Please design the spacer that keeps an air duct open between two sections of a transformer's high-voltage winding. Four go in each of three coils: 4,800 a year.

Work from the coil's upright axis. The inner section measures 117 wide and 206 deep outside, with corners of radius 14.5. The outer section is wound over it from covered aluminium strip, 1.8 thick and laid flat. Its inside must be 117 wide and 226 deep, so the two sections touch at the sides and leave 10 mm of duct at front and back. The coil is 216 high.

The strip is wound under tension and pulls straight between whatever supports it. The spacers are taped in place before the outer section is wound, and mustn't roll or slip. Air rises through the duct. The windings reach about 200 °C, and everything is varnished and baked.

Taut strip takes the shortest way between supports, so the stick has to be the corner itself. Set further in, it would let the strip cut across the duct.

The stick leans outward from the inner section's corner. Its hollow foot has the same 14.5 radius as that corner, so it sits without rolling while it is taped. Its round head, 8 across, lies 23 from the corner's centre. That puts it flush with the coil's side and 10 beyond its front, and gives the strip a 4 mm radius, over twice its thickness. Between them, two flutes thin the waist to 5.

The section is the same all along, so it is pultruded glass, in a grade for 220 °C, sawn to 216. About 1,040 m a year makes a die of our own reasonable. The foot's corners are rounded by 0.5.

The part in CadQuery (millimetres):

```python
"""HV duct stick, upright on z = 0. The origin is the centre of the inner section's corner, not the coil's axis; the head points to -Y, and leans 27 degrees outward only once in place."""

import cadquery as cq

COIL_H = 216
DUCT = 10
BORE_W, BORE_D, BORE_R = 62, 111, 2
LAYERS = {  # from the limb outward: the duct under the layer, and its build
    "tube": (0, 2),
    "LV inner": (0, 7.5),  # two layers
    "LV outer": (DUCT, 7.5),  # two layers
    "barrier": (DUCT, 1),
    "HV inner": (0, 9.5),  # four layers
    "HV outer": (DUCT, 7),  # three layers; the last runs downward, and is tapped at every fifth turn from the 70th
}
STICK_W, STICK_WAIST, STICK_FLUTE, STICK_CORNER = 8, 5, 3, 0.5  # the strip runs taut from stick to stick, so the sticks stand at the corners


def layer(name):
    """Width, depth and corner radius of a coil layer's inside and of its outside."""
    w, d, r = BORE_W, BORE_D, BORE_R
    for key, (duct, build) in LAYERS.items():
        if duct:
            r = STICK_W / 2  # it turns round the heads of the sticks
        inside = (w, d + 2 * duct, r)
        w, d, r = w + 2 * build, d + 2 * (duct + build), r + build
        if key == name:
            return inside, (w, d, r)


def stick_reach(name):
    """From the centre of a layer's corner to the centre of the head of the stick that stands on it."""
    step = layer(name)[1][2] - STICK_W / 2
    return cq.Vector(step, step + DUCT)


name = "HV inner"

r, reach = layer(name)[1][2], stick_reach(name).Length
corner = cq.Workplane("XY").circle(r).extrude(COIL_H)
flutes = (
    cq.Workplane("XY", origin=(0, -(r + reach) / 2, 0))
    .pushPoints([(-STICK_WAIST / 2 - STICK_FLUTE, 0), (STICK_WAIST / 2 + STICK_FLUTE, 0)])
    .circle(STICK_FLUTE)
    .extrude(COIL_H)
)
stick = (
    cq.Workplane("XY", origin=(0, -reach / 2, 0))
    .slot2D(reach + STICK_W, STICK_W, 90)
    .extrude(COIL_H)
    .cut(corner)
    .edges("|Z")
    .edges(">Y")
    .fillet(STICK_CORNER)
    .cut(flutes)
)

result = stick
```
